Wires cross the top of a robot's turntable in an open groove, and need a lid. Origin: the turntable's axis. The top is 170 mm across.

- The groove is 14 mm wide and runs along x, with round ends at ±61 mm.
- Two posts that carry the arm stand across it, on feet from x = ±26 to ±73 and y = -38 to 38. Each has a 2 mm side cover outside that. Their M8 screws enter the turntable at x = ±64, y = ±16. The posts' height will be matched to your lid.
- Wires rise into each post through a slot 14 mm wide, from x = 30 to 61 on either side.
- M3 threads are ready at x = ±18, y = ±24.
- Between the posts, the arm's end sweeps 3 mm above the turntable.

One M8 screw of a post can see 5 kN of pull. Rain and grit fall on it. Quantity: 40 a year.

A lid that stopped at the posts would leave a gap at each foot. This one runs under both feet and their side covers: 150 by 76 mm. The groove is shut from end to end, and each post stands on one even thickness. Rain would still creep in between bare metal faces, so the lid is laid on a thin film of sealant, and the feet on another.

The arm's 3 mm of room decides that thickness. A 1 mm sheet leaves 2 mm, and the four M3 screws can have low button heads, as they stand aside of the arm's lowest point. Under the feet the sheet is only squeezed, so being thin does no harm there.

It is laser-cut from 5052-H32 with all its openings: four 3.4 mm holes, four of 9 mm for the posts' screws, and two slots that match the posts' own. The corners have a 2 mm radius and stay within the turntable's edge.

The edges are broken on the mill by 0.2 mm, on both faces, since wires are drawn through the slots and bend round their lower edges as they leave the groove. Then the sheet is anodised.

The model, in FreeCAD:

```python
"""Duct cover. Lies under both posts, so that the duct is shut from end to end."""

import FreeCAD as App
import Part
from FreeCAD import Vector

PZ = Vector(0, 0, 1)
SIDES = (1, -1)

CLEAR = {3: 3.4, 4: 4.5, 5: 5.5, 6: 6.6, 8: 9, 16: 17}
POST_R = 38
POST_T = 47
POST_BOLTS = [(s * 16, 38) for s in SIDES]
COVER_T = 2
DUCT_W = 14
DUCT_COVER_T = 1
DUCT_BOLTS = [(s * 18, s * 24) for s in SIDES]
POST_PORT = (11, 28)
LINK_HALF = 25
FORK = LINK_HALF + 1


def panel(x0, x1, y0, y1, thickness, radius):
    plate = Part.makeBox(x1 - x0, y1 - y0, thickness, Vector(x0, y0, 0))
    corners = [e for e in plate.Edges if e.BoundBox.ZLength > thickness / 2]
    return plate.makeFillet(radius, corners)


def drill(mouths, diameter, depth):
    return [Part.makeCylinder(diameter / 2, depth, Vector(x, y, 0), PZ) for x, y in mouths]


def post_bolts():
    return [(s * (FORK + z), y) for s in SIDES for y, z in POST_BOLTS]


def post_port():
    """The slot under a post; y runs outward from its inner face."""
    r = DUCT_W / 2
    y0, y1 = POST_PORT
    a1, a2 = Vector(-r, y0, 0), Vector(r, y0, 0)
    b1, b2 = Vector(-r, y1, 0), Vector(r, y1, 0)
    return Part.Face(Part.Wire([
        Part.Arc(a1, Vector(0, y0 - r, 0), a2).toShape(),
        Part.LineSegment(a2, b2).toShape(),
        Part.Arc(b2, Vector(0, y1 + r, 0), b1).toShape(),
        Part.LineSegment(b1, a1).toShape(),
    ]))


half = FORK + POST_T + COVER_T
cover = panel(-half, half, -POST_R, POST_R, DUCT_COVER_T, 2)

cuts = drill(DUCT_BOLTS, CLEAR[3], DUCT_COVER_T)
cuts += drill(post_bolts(), CLEAR[8], DUCT_COVER_T)
for s in SIDES:
    port = post_port()
    port.Placement = App.Placement(Vector(s * FORK, 0, 0), App.Rotation(PZ, -90 * s))
    cuts.append(port.extrude(PZ * DUCT_COVER_T))

result = cover.cut(cuts)
Part.show(result)
```
